Under a robot's tilting cargo box, on the right, a bare metal arm runs down to the pivot. We want it covered, neatly and without catching on the deck below.

Datum: the pivot's axis and the robot's centre line.
- The box's flat underside is 100 mm above the axis with the box level. The cover hangs from it and moves with it, from 6 degrees tail-down to 40 degrees tail-up.
- The arm is a 10 mm plate, 142 to 152 mm from the centre line. It reaches from 27 mm ahead of the axis to 223 behind, and its boss, 19 mm in radius, surrounds the axis.
- Beside the arm, 154 to 164 mm from the centre line, a fixed plate holds the pivot pin. It rises 21 mm above the axis, from 19 mm ahead to 14 behind, and a screw head stands out 5 mm ahead of it.
- The fixed deck is 17 mm above the axis, but open from 38 mm ahead to 57 behind. A guard lies in that opening, 9 mm above the axis. The sliding rear deck also reaches into it, 13.5 mm above the axis and up to 21 mm behind it. The opening ends 192 mm from the centre line.
- The lift cylinder needs the middle, out to 35 mm.
- An M4 button head sits under the box, 120 mm out and 313 mm behind the axis.

Splashes and shoes will reach it. 20 a year.

The deck sets the outline. With the tail down the rear must clear it, so the underside climbs at about 15 degrees from its low point to the box floor, which leaves about 9 degrees at the lowest position. With the tail up the nose swings down, so the front is cut back steeply. The lowest point is 18 mm above the axis and moves only over the deck's opening. With the tail down it stays 2.3 mm above the rear deck.

In width it runs from 45 to 188 mm, between the lift cylinder and the opening's edge. It is hollow with 3 mm walls, and its underside is open round the pivot, where the arm's boss comes through and the fixed plate stands up inside. The rear tip is too thin for a cavity and stays solid. A slot there clears the screw head.

Three bosses take tapping screws from inside the box, so none shows. A deep hollow wedge with bosses, 20 a year, suits printing in PA12. It is painted white.

CAD program (FreeCAD, mm):

```python
"""Right wedge, with the box level.

The pivot's axis lies at y = 5, z = 305, and the robot's centre line at x = 0. The right side is -x, and the rear +y.
"""

from math import atan2, cos, degrees, radians, sin
import FreeCAD as App
import Part
from FreeCAD import Vector

PIVOT_Z = 305
TAPPING_PILOT = 2.3
WALL = 3
BOX_Z = 405
WEDGE_X = (45, 188)
WEDGE = [(-40, BOX_Z), (-10, 342), (2, 326), (25, 323), (326, BOX_Z - WALL), (326, BOX_Z)]
WEDGE_ROOM_END = 296  # the thin end is solid
WEDGE_SCREWS = [(60, -16), (174, -16), (110, 240)]
BULKHEAD_FEET = (-120, 120)
BULKHEAD_SCREW_Y = 318


def polar(r, angle, about=(0, 0)):
    return about[0] + r * cos(radians(angle)), about[1] + r * sin(radians(angle))


def heading(a, b):
    return degrees(atan2(b[1] - a[1], b[0] - a[0]))


def block(xs, ys, zs):
    return Part.makeBox(xs[1] - xs[0], ys[1] - ys[0], zs[1] - zs[0], Vector(xs[0], ys[0], zs[0]))


def studs(spots, d, length):
    """Cylinders down from the box."""
    return [Part.makeCylinder(d / 2, length, Vector(x, y, BOX_Z - length)) for x, y in spots]


def prism(xs, points):
    """A polygon of y and z, extruded along x."""
    corners = [Vector(xs[0], y, z) for y, z in points]
    face = Part.Face(Part.makePolygon([*corners, corners[0]]))
    return face.extrude(Vector(xs[1] - xs[0], 0, 0))


def shifted(points, by):
    """The same line of corners, moved to its left."""
    moved = []
    for k, p in enumerate(points):
        before = heading(points[k - 1], p) if k else heading(p, points[1])
        after = heading(p, points[k + 1]) if k < len(points) - 1 else before
        turn = (after - before + 180) % 360 - 180
        moved.append(polar(by / cos(radians(turn / 2)), before + turn / 2 + 90, p))
    return moved


def make_left_wedge():
    inner = (WEDGE_X[0] + WALL, WEDGE_X[1] - WALL)
    line = shifted([polar(10, heading(WEDGE[1], WEDGE[0]), WEDGE[0]), *WEDGE[1:-1]], WALL)
    room = prism(inner, [*line, (line[-1][0], line[0][1])])
    room = room.common(block(WEDGE_X, (WEDGE[0][0], WEDGE_ROOM_END), (PIVOT_Z, BOX_Z)))
    room = room.cut(studs(WEDGE_SCREWS, 9, 70))

    wedge = prism(WEDGE_X, WEDGE).cut(room)
    # for the pivot; on the left wedge a cable passes here too
    wedge = wedge.cut(block(inner, (-20, 52), (PIVOT_Z, WEDGE[1][1])))
    wedge = wedge.cut(studs(WEDGE_SCREWS, TAPPING_PILOT, 10))

    # for a screw's head
    x, y, r = BULKHEAD_FEET[1], BULKHEAD_SCREW_Y, 5
    a, b = Vector(x - r, y, BOX_Z), Vector(x + r, y, BOX_Z)
    c, d = Vector(x + r, y + 20, BOX_Z), Vector(x - r, y + 20, BOX_Z)
    slot = Part.Wire([
        Part.Arc(a, Vector(x, y - r, BOX_Z), b).toShape(),
        Part.LineSegment(b, c).toShape(),
        Part.LineSegment(c, d).toShape(),
        Part.LineSegment(d, a).toShape(),
    ])
    wedge = wedge.cut(Part.Face(slot).extrude(Vector(0, 0, -10)))
    return wedge.removeSplitter()


piece = make_left_wedge()

result = piece.mirror(Vector(0, 0, 0), Vector(1, 0, 0))
Part.show(result)
```
